The underside of our gearmotor needs a closing cover that also leaves room for the motor's wiring. The unit may stand on it.

Datum: z 0 at the base, output axis x = y = 0.

- The housing above meets it at z 4, with an outline of 19.6 x 40.1 mm centred on y -10 and walls 1 mm thick. Inside, its screw posts meet the end walls at x ±5.8, with 0.7 mm radii in the corners.
- Four 2 mm screws at x ±7.8, y 8.05 and -28.05 come up from below and clamp the whole case. Their heads are 3.4 x 1.3 mm and bear at z 1.6.
- The motor's 15 mm end cap, centred on y -21, comes down to z 3.1 and its solder lugs to z 1.6. A capacitor at y -11 comes down to z 1.4.
- A rubber grommet sits across the seam at the +y end: window 4.4 mm wide, from z 2 up, with a 1.2 mm groove. Its inner flange is 6 mm wide and comes down to z 1.4.

Indoor use, dusty floors. We build 20,000 a year.

The capacitor and the grommet's inner flange set the floor: both come down to z 1.4, so a 1.2 mm floor leaves 0.2 mm. The side walls are also 1.2 mm and fill the grommet's groove.

I mould it in PA6-GF30 with a straight pull and 1° of draft; 20,000 a year carries the tool.

The screws clamp the case through this part, so each corner has a post with 2.4 mm of material between the head's seat and the seam. The corners are open to the outside, with 0.2 mm round the heads, which end 0.3 mm above the base. The unit therefore stands on the cover and not on its screws.

Lips 0.9 mm thick rise 1 mm past the seam, 0.1 mm inside the housing's walls. They locate the cover. Two long ones stand at the sides beside the wiring bay, and short pairs at the ends leave the grommet and motor free. Each short lip runs from x 3.5 to 5.1 on its side of the middle and ends where the radii in the housing's corners begin. If it were 0.4 mm longer at its outer end, its corner would all but touch the radius: 0.005 mm would be left there instead of 0.1 mm. The bottom edge is rounded by 1 mm.

CAD program (build123d, mm):

```python
"""Bottom cover."""

from math import radians, tan
from build123d import *

case_w, case_l, corner_r = 20, 40.5, 1.5
case_y = -10  # middle of the case
seam_z, deck_z = 4, 22.5  # lower and upper seam
cover_draft = 1
case_draft = 0.5
case_wall = 1
base_wall, base_edge_r = 1.2, 1
lip_t, lip_h, lip_play = 0.9, 1, 0.1  # locating lips
base_lip_l, short_lip_l, short_lip_x = 14, 1.6, 4.3  # on the bottom cover; the short ones end where the housing's corner radii begin
room_r = 0.7
root_r = 0.35
ear_z = 27.5
deck_inset, foot_inset = ((ear_z - z) * tan(radians(case_draft)) for z in (deck_z, seam_z))
foot_w, foot_l = case_w - 2 * foot_inset, case_l - 2 * foot_inset
end_y = case_y + foot_l / 2  # outer face of the cable end at the lower seam
screw_inset = 2.2
screw_seat_z = 1.6
base_post_r = 2.8
head_room_r = 1.9
screw_clear_d = 2.2
screw_x, screw_y = case_w / 2 - screw_inset, case_l / 2 - screw_inset
corners = [(1, 1), (-1, -1), (-1, 1), (1, -1)]
screw_places = [(i * screw_x, case_y + j * screw_y) for i, j in corners]
notch_w = 4.4
notch_h = 3
grommet_z = 3.5  # middle of the grommet's window, across the lower seam


def level(z, y=case_y):
    """A horizontal sketch plane, centred on the case unless y is given."""
    return Plane(origin=(0, y, z))


def lean(height, angle=cover_draft):
    return height * tan(radians(angle))


def sides(part):
    return [f for f in part.faces() if abs(f.normal_at().Z) < 0.01]


def drafted(plan, height, angle, end_r=0):
    """A horizontal sketch extruded up or down, its sides leaning in by angle, its far edge rounded by end_r."""
    neutral = Plane(origin=plan.faces()[0].center(), z_dir=(0, 0, height))
    with BuildPart() as prism:
        extrude(plan, amount=abs(height), dir=neutral.z_dir)
        draft(sides(prism), neutral, angle)
        if end_r:
            fillet(prism.faces().sort_by(Axis(neutral.origin, neutral.z_dir))[-1].edges(), end_r)
    return prism.part


def room_plan(width, length, radius, z):
    """The inside of a case moulding, with a post round each corner screw."""
    with BuildSketch(level(z)) as plan:
        Rectangle(width, length)
        with GridLocations(2 * (screw_x + radius), 2 * (screw_y + radius), 2, 2):
            RectangleRounded(4 * radius, 4 * radius, radius, mode=Mode.SUBTRACT)
        fillet([v for v in plan.vertices() if abs(v.X) > width / 2 - 0.01 or abs(v.Y) > length / 2 - 0.01], room_r)
    return plan.sketch


def grommet_notch(edge_z):
    """One moulding's share of the grommet's window, from the lower seam up or down to edge_z."""
    with BuildSketch(level(seam_z, end_y)) as plan:
        Rectangle(notch_w, 4 * case_wall)
    return drafted(plan.sketch, edge_z - seam_z, cover_draft)


def base_room():
    """The hollow of the bottom cover, where the wires run."""
    return drafted(room_plan(foot_w - 2 * base_wall, foot_l - 2 * base_wall, base_post_r, seam_z), base_wall - seam_z, cover_draft, root_r)


with BuildPart() as cover:
    with BuildSketch(level(seam_z)):
        RectangleRounded(foot_w, foot_l, corner_r - foot_inset)
    extrude(amount=-seam_z)
    draft(sides(cover), level(seam_z), -cover_draft)
    fillet(cover.edges().group_by(Axis.Z)[0], base_edge_r)
    add(base_room(), mode=Mode.SUBTRACT)
    add(grommet_notch(grommet_z - notch_h / 2), mode=Mode.SUBTRACT)

    # Lips that enter the middle case, clear of the motor and the grommet
    lip_x, lip_y = (size / 2 - case_wall - lip_play + lean(seam_z - base_wall) - lip_t / 2 for size in (foot_w, foot_l))
    with BuildSketch(level(base_wall), mode=Mode.PRIVATE) as lips:
        with Locations((lip_x, base_lip_l / 2), (-lip_x, base_lip_l / 2)):
            Rectangle(lip_t, base_lip_l)
        with GridLocations(2 * short_lip_x, 2 * lip_y, 2, 2):
            Rectangle(short_lip_l, lip_t)
    add([drafted(lip, seam_z - base_wall + lip_h, cover_draft) for lip in lips.sketch.faces()])

    # Open corners for the screw heads
    with BuildSketch(level(0), mode=Mode.PRIVATE) as notches:
        with GridLocations(2 * (screw_x + head_room_r), 2 * (screw_y + head_room_r), 2, 2):
            RectangleRounded(4 * head_room_r, 4 * head_room_r, head_room_r)
    add([drafted(notch, screw_seat_z, cover_draft) for notch in notches.sketch.faces()], mode=Mode.SUBTRACT)
    with Locations(*[(x, y, seam_z) for x, y in screw_places]):
        Hole(screw_clear_d / 2, seam_z)

result = cover.part
```
